A stepper motor's stator has eight poles with one coil on each; four coils in series form a phase. 400,000 coils a year.

Measured from the motor's axis and the stator's rear face:
- At least 140 ampere-turns at 6 A; phase resistance at most 0.6 Ω at 20 °C.
- The lined pole is 10.54 mm wide and 82.5 mm long. Rounded saddles of 1 mm radius stand 3.3 mm beyond each end.
- Radial room from 29.3 to 38 mm. Neighbouring poles stand at 45°, and there must still be room to wind the last coil between finished ones.
- Both ends go to 1.2 mm pins, 11.9 mm either side of the pole's middle and 36.5 mm from the axis. The pins rise from bosses 5.8 mm behind the face; a board lies at 9 mm.
- Up to 116 °C in service.

At 6 A, 140 ampere-turns need 24 turns. Enamelled copper of 0.9 mm gives about 5 m of wire and 0.136 Ω a coil, 0.54 Ω a phase. Wire of 0.8 mm would reach 0.69 Ω and miss the limit.

The coil is wound in place by a needle, because a finished coil cannot pass the pole's shoe. The turns lie in four layers of 7, 6, 6 and 5 at a pitch of 0.95 mm. With its lead-in the first layer takes 7.6 mm of the 8.7 mm radial room. The sides end 9.1 mm from the pole's middle, which keeps a lane open for the needle. An even number of layers brings the finish back to the yoke side, near its pin.

The first layer bends at 1.48 mm to the wire's centre, following the saddle's edge. Each end makes two wraps round its pin at 1 mm pitch. The upper wrap stops about 0.2 mm below the board, so soldering fixes the wire without lifting the board.

The model, in FreeCAD:

```python
"""Coil. z = 0 lies in the stator's front face."""

import FreeCAD as App
import Part
from FreeCAD import Vector
from math import cos, radians, sin, tan

SHEET = 0.5
STATOR_SHEETS = 165  # nominal: the die gauges the strip and adds or drops sheets, so the stack's height holds within 0.25
STACK_L = STATOR_SHEETS * SHEET
POLES = 8
POLE_W = 10
POLE_PITCH = 360 / POLES
LINER_T = 0.25
LINER_OUT = 2
LINER_PLAY = 0.02
LINER_END_PLAY = 0.3
COVERED = LINER_PLAY + LINER_T
REBATE_H = LINER_OUT + LINER_END_PLAY
SADDLE_R = 1
BOSS_H = 5.8
PIN_D = 1.2
PIN_AT, PIN_ASIDE = 36.5, 3.5  # radius, and degrees from the middle of the slot
WIRE_D, ENAMEL, WIRE_PITCH, WIRE_PLAY = 0.9, 0.02, 0.95, 0.03
LAYER_TURNS = (7, 6, 6, 5)
LEAD_IN_AT = 36.8
WRAP_TURNS, WRAP_PITCH = 2, 1  # round each terminal pin
WRAP_R, WRAP_H = (PIN_D + WIRE_D) / 2 + WIRE_PLAY, BOSS_H + WIRE_D / 2 + 2 * WIRE_PLAY


def turned(point, angle):
    """A point of the plane, turned about the origin."""
    x, y = point
    a = radians(angle)
    return x * cos(a) - y * sin(a), x * sin(a) + y * cos(a)


def polar(radius, angle):
    return turned((radius, 0), angle)


COIL_PINS = [polar(PIN_AT, 90 + side * (POLE_PITCH / 2 - PIN_ASIDE)) for side in (-1, 1)]  # start and finish of the coil on the y axis
FIRST_BEND_R = SADDLE_R + WIRE_D / 2 + WIRE_PLAY
COIL_SIDE = POLE_W / 2 + COVERED + WIRE_PLAY + WIRE_D / 2
COIL_START = Vector(COIL_PINS[0][0], COIL_PINS[0][1] + WRAP_R, STACK_L + WRAP_H + WRAP_TURNS * WRAP_PITCH)
COIL_HEADING, COIL_TOWARD = Vector(-1, 0, 0), Vector(0, -1, 0)


def coil_bends():
    """The wire from pin to pin round the pole on the y axis, as square bends.

    For each: the straight before it, how far its plane is turned about the wire, its radius, and how far it advances square to that plane.
    The start lies alone against the outer ring. A layer's last bend lies flat and climbs to the next layer.
    """
    along, across, rise = STACK_L + 2 * REBATE_H, POLE_W + 2 * (COVERED - SADDLE_R), WRAP_H - FIRST_BEND_R - REBATE_H
    turns = []
    for layer, count in enumerate(LAYER_TURNS):
        radius, step = FIRST_BEND_R + layer * WIRE_PITCH, (-1) ** (layer + 1) * WIRE_PITCH / 4
        turns += [(along, 0, radius, step), (across, 0, radius, step)] * (2 * count - 2)
        turns += [(straight, 0, radius, step * 4 / 3) for straight in (along, across, along)] + [(across + WIRE_PITCH, 0, radius, 0)]
    turns = turns[:-2]
    finish_at = LEAD_IN_AT + sum(step for *_, step in turns)
    start_run = COIL_START.x - COIL_SIDE - FIRST_BEND_R
    finish_run = start_run - (len(LAYER_TURNS) - 1) * WIRE_PITCH
    down, up = ([(0, 0, WRAP_R, way * WRAP_PITCH / 4)] * (4 * WRAP_TURNS) for way in (-1, 1))
    return [*down, (start_run, -90, FIRST_BEND_R, COIL_START.y - LEAD_IN_AT), (along + rise, 180, *turns[0][2:]), *turns[1:],
            (along + rise, 180, FIRST_BEND_R, finish_at - COIL_START.y), (finish_run, 90, *up[0][2:]), *up[1:]]


def coil_path():
    at, heading, toward = COIL_START, COIL_HEADING, COIL_TOWARD
    quarter = 4 / 3 * tan(radians(90 / 4))  # handles of a quarter circle
    edges = []
    for straight, turn, radius, step in coil_bends():
        start, toward = at + heading * straight, App.Rotation(heading, turn).multVec(toward)
        if straight:
            edges.append(Part.LineSegment(at, start).toShape())
        at = start + (heading + toward) * radius + heading.cross(toward) * step
        bend = Part.BezierCurve()
        bend.setPoles([start, start + heading * (quarter * radius), at - toward * (quarter * radius), at])
        edges.append(bend.toShape())
        heading, toward = toward, heading * -1
    return Part.Wire(edges)


section = Part.Wire(Part.Circle(COIL_START, COIL_HEADING, WIRE_D / 2 + ENAMEL).toShape())
coil = coil_path().makePipeShell([section], True, False)

result = coil
Part.show(result)
```
